Four of these carry a 5.2 kg battery module below a ring at the top of a rescue robot's hull.

- Each spans 88.3 mm between the top of the battery tray and the underside of the ring.
- Below, an M4 stainless stud comes up 8.5 mm through the tray. Above, an M4 screw reaches 7 mm down through the ring.
- Dropped into the water, the module pulls with 20 g, about 1,020 N over the four.
- In a sideways knock they share up to 590 N, with both ends held square.
- The air inside can be damp.
- 2,400 a year.

Sideways load decides the size. Each post takes 590/4 = 148 N, and with both ends held square the moment at an end is 148 N x 44 mm = 6.5 N·m. In an 8 mm round bar with an M4 hole that gives about 140 MPa, roughly half of what 6061-T6 bears before it yields. The straight pull is small beside it: 255 N over 38 mm² is 7 MPa.

That moment also pries at the stud. The end face bears out to 3.6 mm from the axis, so the stud sees at least 6.5 N·m / 3.6 mm = 1.8 kN. For this reason both ends are tapped for separate stainless fasteners; a thread turned on the aluminium itself would be the weak point.

The threads are 11 mm deep, so neither fastener bottoms. The post is sawn from bright bar, then faced and tapped at each end by the same program. With both ends alike, it can't be fitted upside down.

The model, in FreeCAD:

```python
"""Hanger post."""

import FreeCAD as App
import Part
from FreeCAD import Vector

SEAT_Z = 80
CELL_L = 70.3
HOLDER_LIP = 1.2
FENCE_H = 2
PLATE_T = 3
LINER_T = 0.5
PAD_GAP = 2
CRADLE_Z = -96
POST_D = 8
POST_L = CELL_L + 2 * (HOLDER_LIP + FENCE_H + LINER_T + PAD_GAP)
TRAY_Z = CRADLE_Z + PLATE_T + POST_L
HANGER_POST_L = SEAT_Z - TRAY_Z - PLATE_T

PITCH = {3: 0.5, 4: 0.7, 5: 0.8}
FLIP = App.Rotation(Vector(1, 0, 0), 180)


def drilled_depth(size, thread):
    return thread + 3 * PITCH[size]


def tapped(size, thread):
    """A blind tapped hole sunk from z = 0, with its drill's run-on and point."""
    core, deep = (size - PITCH[size]) / 2, drilled_depth(size, thread)
    point = Part.makeCone(0, core, 0.6 * core, Vector(0, 0, -deep - 0.6 * core))
    run_on = Part.makeCylinder(core, deep - thread, Vector(0, 0, -deep))
    threaded = Part.makeCylinder(size / 2, thread + 1, Vector(0, 0, -thread))
    return threaded.multiFuse([run_on, point])


POST_THREAD = 11
length = HANGER_POST_L

post = Part.makeCylinder(POST_D / 2, length)
post = post.makeChamfer(0.4, [e for e in post.Edges if isinstance(e.Curve, Part.Circle)])

hole = tapped(4, POST_THREAD)
for place in (App.Placement(Vector(0, 0, length), App.Rotation()), App.Placement(Vector(0, 0, 0), FLIP)):
    post = post.cut(hole.transformed(place.toMatrix()))

result = post
Part.show(result)
```
